Needed 200 times a year, this part holds the shoulder bearing's outer ring in the first link of a wafer transfer arm and centres the drive shaft that swings the link. From the link's lower face, which is 98 mm across, the ring lies 3 mm up in a 76 mm seat, may be 0.12 mm narrow, and may be touched only outside 71 mm diameter; the shaft's face lies 4 mm down and has a 71 mm spigot 1.5 mm long. On an 88 mm circle the link has six M3 threads, six M4 threads midway between them for the shaft's bolts, and a 4 mm dowel 15° from an M3 thread that passes on into the shaft. A 69 mm nut stands still inside, tilt reaches 16 N m and drive torque 5 N m.

One ring can clamp the bearing and centre the shaft if its bore and spigot share an axis, so I turn it from 6061-T6 tube.

The spigot is 75.985 mm across and enters the bearing's seat. It stands 3.15 mm above the flange, 0.15 mm more than the ring's depth. Even a ring 0.12 mm narrow is therefore clamped before the flange meets the link. The 71 mm bore takes the shaft's spigot and leaves 1 mm round the nut. The wall between is 2.5 mm and presses on the outer ring alone.

The flange is 97 mm across and 3.85 mm thick. Its six M3 screws are countersunk from below, so the shaft's face lies flat on it. Under 16 N m the most loaded screw sees about 4 × 16 / (6 × 0.088) = 120 N.

Six 4.5 mm holes let the shaft's M4 bolts through into the link, and a 4.02 mm hole passes the dowel. The drive torque thus goes straight into the link.

The part in CadQuery (millimetres):

```python
"""Shoulder retainer. Clamps the outer ring in the upper link. Its spigot sits in the bearing's seat, and its bore (H7) centres the base's outer shaft. z runs up from that shaft's face, 4 mm under the link's lower face."""

import math
import cadquery as cq

LEAD = 0.3  # lead-in chamfer
JOURNAL_PLAY = 0.015
DRAW = 0.15  # the flange stops so far short of the link, so the spigot clamps the ring first; a split ring is at most 0.12 narrow
CLEARANCE = {2.5: 2.9, 3: 3.4, 4: 4.5, 5: 5.5}
SINK = 2.24  # ISO 10642 head, in thread diameters
POST_DOWEL = 4
DOWEL_FIT = 0.02  # its hole is reamed so much under size where it is pressed, and over size where it slips
POST_DOWEL_SLIP = POST_DOWEL + DOWEL_FIT


def circle_of(d, count, start=0):
    """Evenly spaced places on a circle of diameter d."""
    turns = [math.radians(start + 360 * k / count) for k in range(count)]
    return [(d / 2 * math.cos(t), d / 2 * math.sin(t)) for t in turns]


SHOULDER_BEARING = (60, 76, 8, 63.5, 71)  # RA6008 UU CC0
RETAINER_D, RETAINER_T, RETAINER_SPIGOT_H = 97, 4, 3
RETAINER_CIRCLE = 88
RETAINER_SCREWS = circle_of(RETAINER_CIRCLE, 6)
SWING_BOLTS = circle_of(RETAINER_CIRCLE, 6, 30)  # M4, from the base's outer shaft
SWING_DOWEL = circle_of(RETAINER_CIRCLE, 1, 15)  # stands in the link and clocks that shaft

spigot, bore, face, top = SHOULDER_BEARING[1] - JOURNAL_PLAY, SHOULDER_BEARING[4], RETAINER_T - DRAW, RETAINER_T + RETAINER_SPIGOT_H

# half the section, with its lead-in chamfers
retainer = (
    cq.Workplane("XZ")
    .polyline([
        (bore / 2 + LEAD, 0),
        (RETAINER_D / 2 - LEAD, 0),
        (RETAINER_D / 2, LEAD),
        (RETAINER_D / 2, face - LEAD),
        (RETAINER_D / 2 - LEAD, face),
        (spigot / 2, face),
        (spigot / 2, top - LEAD),
        (spigot / 2 - LEAD, top),
        (bore / 2, top),
        (bore / 2, LEAD),
    ])
    .close()
    .revolve(360, (0, 0, 0), (0, 1, 0))
)

# the screws' heads sink into the lower face
below = cq.Workplane(cq.Plane(origin=(0, 0, 0), xDir=(1, 0, 0), normal=(0, 0, -1)))
above = cq.Workplane("XY", origin=(0, 0, top))
retainer = (
    retainer
    .copyWorkplane(below)
    .pushPoints(RETAINER_SCREWS)
    .cskHole(CLEARANCE[3], SINK * 3, 90)
    .copyWorkplane(above)
    .pushPoints(SWING_BOLTS)
    .hole(CLEARANCE[4])
    .copyWorkplane(above)
    .pushPoints(SWING_DOWEL)
    .hole(POST_DOWEL_SLIP)
)

result = retainer
```
